- Purpose: a feeder bank is lifted onto locating pins and could tip if someone leans on its reels. This part catches the bank's edge from above.
- Datum: the axis and top face of a fixed post, 25 mm in diameter, with an M8 thread in its top.
- The bank's straight edge passes 17 mm inboard of the axis. Its upper face, when lifted, is 0.5 mm below the post's top.
- Feeders begin 44 mm inboard of the axis. A sheet cheek on the bank's edge, 15 to 17 mm inboard, begins 30 mm toward the operator.
- Worst load: 300 N on the reels, which comes to 360 N upward if one side takes it all.
- Indoors; quantity 800 a year.

The catch must reach past the bank's edge at 17 mm but stay short of the feeders at 44 mm. A disc of 56 mm diameter reaches 28 mm, so it laps the bank by 11 mm. Where the cheek stands, the disc's rim is still 5.5 mm away from it.

Being round, it needs no alignment when its one screw is tightened, and it cannot turn out of place.

At 10 mm thickness the weakest section runs through the 9 mm hole, where 47 mm of width is left. 360 N at the rim gives 360 x 28/783 = 13 MPa. Plain S235 is ample. The disc is laser cut from the plate, tumbled and zinc plated.

The model, in build123d:

```python
"""Bank stop. Keeps the lifted bank on its pins if someone leans on the reels."""

from build123d import *

UP, DOWN, RIGHT, LEFT, BACK, FRONT = (Vector(v) for v in ((0, 0, 1), (0, 0, -1), (1, 0, 0), (-1, 0, 0), (0, 1, 0), (0, -1, 0)))
CUT = Mode.SUBTRACT
THREAD = {2: (0.4, 2.4, 4.2, 3.8, 1.5), 3: (0.5, 3.4, 6.5, 5.5, 2.5), 4: (0.7, 4.5, 8, 7, 3), 5: (0.8, 5.5, 10, 8.5, 4), 6: (1, 6.6, 11, 10, 5), 8: (1.25, 9, 15, 13, 6), 10: (1.5, 11, 18, 16, 8)}


def aim(at, way):
    """A place whose z axis points along way."""
    return Plane(origin=at, z_dir=way).location


def rods(d, starts, way, length, mode=Mode.ADD):
    with Locations(*[aim(Vector(p) + way * length / 2, way) for p in starts]):
        Cylinder(d / 2, length, mode=mode)


def holes(d, starts, way, depth):
    rods(d, starts, way, depth, CUT)


def outline(corners):
    """A sketch through corners (u, v) or (u, v, radius)."""
    with BuildSketch() as sketch:
        Polygon(*[c[:2] for c in corners], align=None)
        for u, v, radius in (c for c in corners if len(c) == 3):
            fillet(sketch.vertices().sort_by_distance((u, v, 0))[0], radius)
    return sketch.sketch


def turned(start, steps, lead=0.0, mode=Mode.ADD):
    """Revolves steps (diameter, up to z) about z; lead chamfers the two ends, or the two mouths of a bore."""
    corners, z = [], start
    for d, end in steps:
        corners += [(d / 2, z), (d / 2, end)]
        z = end
    if lead:
        (r0, _), (r1, _), flare = corners[0], corners[-1], lead if mode == CUT else -lead
        corners = [(r0 + flare, start), (r0, start + lead), *corners[1:-1], (r1, z - lead), (r1 + flare, z)]
    revolve(Plane.XZ * outline([(0, start), *corners, (0, z)]), Axis.Z, mode=mode)


def make_ring(bore, *steps):
    """A bearing ring, bush or spacer that stands on z = 0."""
    with BuildPart() as ring:
        turned(0, steps)
        holes(bore, [(0, 0, 0)], UP, steps[-1][1])
    return ring.part


DOCK_T = 10

result = make_ring(THREAD[8][1], (56, DOCK_T))
```
